The right end of a robot's hollow beam is open, with a belt motor and its wiring inside. Please design a cover that keeps fingers out; 20 a year.

Datum: the end face, at mid-height and on the guide rails' seat; z forward. The beam is 108 mm high and runs from z = -87 to 33, with 2 mm outer corners. Its end has M4 threads at height -48.5, z -79; height 46, z -79; and height 46, z -13.

A flat cover plate closes the beam's front. Its last two screws are 10 mm from the end, with heads 1.7 mm high, and should be hidden too. Nothing moves within 50 mm of the end. The cover carries no load beyond a knock, in a workshop near warm equipment.

At 20 a year a mould can't pay, and the shape is a simple box, so I print it in ASA, which stands warmth better than PLA. It is printed on its closed end. The walls then rise straight up, and the visible end face is the flat one.

The end is 4 mm thick under the three screws, the other walls 2.5 mm. A skirt reaches 21 mm over the beam, past the cover plate's last screws. At the front it leaves 2.2 mm for their heads; elsewhere the gap is 0.4 mm. That is too tight for the spread of both parts: over its height the extruded and painted beam can be about 0.75 mm too big and the print 0.3 mm too small, together 1.05 mm against 0.8 mm of play. Before the cap is made, this gap must grow to 0.6 mm a side, and the walls move out with it.

The screw holes are 4.8 mm for M4, so that the cap can settle evenly round the beam. Below the beam the shell goes on for 27.5 mm as a second, empty pocket.

CAD program (OpenSCAD, mm):

```openscad
// Right beam cap. On the beam, x points out of its end, y up and z forward.

$fn = 96;
eps = 0.01;

BEAM_H = 108;
BEAM_FRONT = 33;
BEAM_REAR = -87;
BEAM_FLOOR = 11;
CAP_SCREWS = [[(BEAM_FLOOR - BEAM_H) / 2, -79], [46, -79], [46, -13]];
CAP_T = 4;
CAP_SKIRT = 21;
CAP_WALL = 2.5;
CAP_DROP = 28;

half = BEAM_H / 2 + 0.4;
front = BEAM_FRONT + 2.2;
rear = BEAM_REAR - 0.4;
bottom = 0.5 - BEAM_H / 2 - CAP_DROP;

// A rectangle, with corners of radius r, extruded along x.
module block(xs, ys, zs, r = 0) {
    translate([xs[0], 0, 0])
        rotate([90, 0, 90])
            linear_extrude(xs[1] - xs[0])
                offset(r = r)
                    translate([ys[0] + r, zs[0] + r])
                        square([ys[1] - ys[0] - 2 * r, zs[1] - zs[0] - 2 * r]);
}

module holes(points, d, depth) {
    for (p = points)
        translate([-eps, p[0], p[1]])
            rotate([0, 90, 0])
                cylinder(d = d, h = depth + 2 * eps);
}

difference() {
    block([-CAP_SKIRT, CAP_T], [bottom, half + CAP_WALL], [rear - CAP_WALL, front + CAP_WALL], r = 2);
    block([-CAP_SKIRT - eps, 0], [-half, half], [rear, front]);
    block([-CAP_SKIRT - eps, 0], [bottom + CAP_WALL, -half - CAP_WALL], [rear, front]);
    holes(CAP_SCREWS, 4.8, CAP_T);
}
```
